Two of these members, left and right, run from a tow rover's axle beam to its nose and carry the hitch between them; 120 a year are needed, inside a sealed hull. Measure lengths from the axle's centre plane, heights from mid-hull, and offsets outboard from the member's inner face. The beam's face is at 3 mm, with two M6 screws 21 mm out at ±22 high, and lies between the beam's own flanges, which reach to 25 mm along floor and deck, 83 mm apart, with 4 mm radii at their roots; the nose plate's face is at 399 mm, with three M8 screws 21 mm out at 29 mm pitch. Floor and deck lie 89 mm apart and take M4 screws 16.5 mm out at 190, 300 and 368. The hitch's bridge bolts to the inner face with M6 at 45, 100 and 155, 17.5 mm below middle, and a rib to the outer face with M6 at 268, ±22 high. Leads cross at 345. The caster lifts each with 200 N at 644; the hitch, 1,800 N at 95.

The member has to join parts on all six sides, so I fold one channel from 3 mm 5052-H32: a web, two 25 mm flanges for floor and deck, and a 34 mm tab at each end. Laser and brake need no tool of their own. The holes in flanges and tabs are sized for clinch nuts, because nobody can hold a nut in a closed hull.

The flanges must stop short of the end tabs so that both can be folded, and at the beam they start only at 26 mm, to clear its flanges. There the web stands alone, 75 mm high to sit between the beam's radii. At the beam's face it takes 200 × 641 mm = 128 N m from the caster and 1,800 × 92 mm = 166 N m from the hitch. With a modulus of 3 × 75² / 6 = 2,810 mm³ the two together, 294 N m, make 105 MPa, against a yield of 193.

The tab at the beam is weaker. Alone, it would hang on one screw with 294 N m / 59.5 mm = 4.9 kN, 14 mm from the bend, and half its height, 37.5 × 3² / 6 = 56 mm³, would see over 1,000 MPa. So floor and deck must take the moment: 294 N m / 89 mm = 3.3 kN each, or 1.1 kN on each M4 screw, which presses on the 3 mm sheet with 92 MPa. Neither caster nor hitch may be loaded before both are screwed down.

The bridge's screws sit below the middle, which would make a left and a right part. I cut that row both above and below, so one part turned over serves both sides. A 26 mm port with room for a grommet passes the leads.

The model, in build123d:

```python
"""Spine."""

from math import cos, radians, sin
from build123d import *

SHEET, SHEET_R = 3, 4  # hull sheet and its inside bend radius
STEEL = 8  # wheel plates, torque washers and nose plate
CLEAR = {3: 3.4, 4: 4.5, 5: 5.5, 6: 6.6, 8: 9}  # ISO 273 clearance holes
CLINCH = {4: (5.4, 7.9, 2), 5: (6.4, 8.7, 2), 6: (8.7, 11, 4), 8: (10.5, 12.7, 5.5)}  # clinch nuts: shank, body, height
FLOOR_Z, DECK_Z = 70, 165
FRAME_H = DECK_Z - FLOOR_Z - 2 * SHEET
HALF_W, NOSE_X, NOSE_Y = 370, 126, -410
TAIL_Y = 210
SLANT = 48  # of the long front walls; the tail's stand at 45 degrees
RUN = cos(radians(SLANT))
RISE = sin(radians(SLANT))
LAP_S = 184
COLUMN = (-29, 0, 29)  # heights of the wall screws about the middle
FLANGE, FLANGE_LINE, TAB, TAB_LINE, RELIEF = 25, 16.5, 34, 21, 4
TAB_H = FRAME_H - 2 * SHEET
SPINE_X = 82
CROSS_END = HALF_W - SHEET - STEEL
SPINE_END = -NOSE_Y - SHEET - STEEL
RIB_S = LAP_S - 26
RIB_Y = NOSE_Y + RIB_S * RISE + 2 * SHEET * RUN
CROSS_SCREWS, SPINE_SCREWS = (-330, -240, -150, 150, 240, 330), (190, 300, 368)
TAIL_SCREWS, RIB_SCREWS = (60, 175), (130, 205)
TAB_ROWS, TAIL_ROWS = (-22, 22), (-18, 18)
PORT_D = 26
HOOD_LEADS_Y = -345
WHEEL_BOLT_Y = 24
BRIDGE_BOLT_Y, BRIDGE_BOLT_DROP = (-155, -100, -45), 17.5


def at(point, way=(0, 0, 1)):
    """A place whose z axis points along way."""
    return Plane(origin=point, z_dir=way).location


def upright(point, way):
    """A place on an upright wall: z points out of it, y up."""
    return Plane(origin=point, x_dir=(-way[1], way[0], 0), z_dir=way).location


def fore(side, s, z, depth=0):
    """On a slanted front wall, s from the nose corner and depth behind the outline."""
    return upright((side * (NOSE_X + s * RUN - depth * RISE), NOSE_Y + s * RISE + depth * RUN, z), (side * RISE, -RUN, 0))


SIDES = (1, -1)
EAST = (1, 0, 0)
WEST = (-1, 0, 0)
SOUTH = (0, -1, 0)
FLANGE_SCREWS = {"Cross tray": CROSS_SCREWS, "Spine": SPINE_SCREWS, "Tail spine": TAIL_SCREWS, "Rib": RIB_SCREWS}
RIB_TAB = Pos(0, -RIB_Y, 0)
TRAY_NUTS = {  # clinch nuts by thread
    name: {4: [at((x, FLANGE_LINE, way * (FRAME_H / 2 - SHEET)), (0, 0, -way)) for x in FLANGE_SCREWS[name] for way in SIDES], **tabs} for name, tabs in {
        "Cross tray": {8: [at((side * (CROSS_END - SHEET), WHEEL_BOLT_Y, z), (-side, 0, 0)) for side in SIDES for z in TAB_ROWS]},
        "Spine": {6: [at((2 * SHEET, TAB_LINE, z), EAST) for z in TAB_ROWS], 8: [at((SPINE_END - SHEET, TAB_LINE, z), WEST) for z in COLUMN]},
        "Tail spine": {6: [at((2 * SHEET, TAB_LINE, z), EAST) for z in TAB_ROWS], 8: [at((TAIL_Y - 2 * SHEET, TAB_LINE, z), WEST) for z in TAIL_ROWS]},
        "Rib": {6: [at((SPINE_X + 2 * SHEET, TAB_LINE, z), EAST) for z in TAB_ROWS], 8: [RIB_TAB * fore(1, LAP_S, z, 3 * SHEET) * Rot(180, 0, 0) for z in COLUMN]}}.items()}


def bent(points, t=SHEET, r=SHEET_R):
    """Section of a bent sheet: one face runs through the points, and the metal lies to their left."""
    outer = [Vector(p) for p in points]
    lefts = [(b - a).normalized().rotate(Axis.Z, 90) for a, b in zip(outer, outer[1:])]
    mitres = [lefts[0], *((a + b) / (1 + a.dot(b)) for a, b in zip(lefts, lefts[1:])), lefts[-1]]
    inner = [p + m * t for p, m in zip(outer, mitres)]
    with BuildSketch() as section:
        Polygon(*outer, *inner[::-1], align=None)
        for k in range(1, len(outer) - 1):
            turns_left = lefts[k - 1].cross(lefts[k]).Z > 0
            fillet(section.vertices().sort_by_distance(outer[k])[0], r + t if turns_left else r)
            fillet(section.vertices().sort_by_distance(inner[k])[0], r if turns_left else r + t)
    return section.sketch


def tray(path, flanges, tall=(1,)):
    """A folded tray: web and end tabs follow the path, flanges run between two x, and beyond them the web is as high as the walls at the ends in tall."""
    with BuildPart() as part:
        extrude(bent(path), amount=FRAME_H / 2 - SHEET - SHEET_R, both=True)
        for side in tall:
            with BuildPart():
                extrude(bent(path), amount=TAB_H / 2, both=True)
                split(bisect_by=Plane((side * (flanges[1] + RELIEF), 0, 0), z_dir=(side, 0, 0)))
        section = bent([(FLANGE, FRAME_H / 2), (0, FRAME_H / 2), (0, -FRAME_H / 2), (FLANGE, -FRAME_H / 2)])
        extrude(Plane.YZ.offset(flanges[0]) * section, amount=flanges[1] - flanges[0], dir=EAST)
    return part.part


def nut_holes(name):
    for thread, places in TRAY_NUTS[name].items():
        with Locations(*places):
            Hole(CLINCH[thread][0] / 2, SHEET + 1)


def web_holes(places, d):
    with Locations(*(at((x, 0, z), SOUTH) for x, z in places)):
        Hole(d / 2, SHEET + 1)


with BuildPart() as part:
    add(tray([(SHEET, TAB), (SHEET, 0), (SPINE_END, 0), (SPINE_END, TAB)], (FLANGE + 1, SPINE_END - 15)))
    nut_holes("Spine")
    web_holes([(-y, way * BRIDGE_BOLT_DROP) for y in BRIDGE_BOLT_Y for way in SIDES] + [(-RIB_Y - TAB_LINE, z) for z in TAB_ROWS], CLEAR[6])
    web_holes([(-HOOD_LEADS_Y, 0)], PORT_D)

result = part.part
```
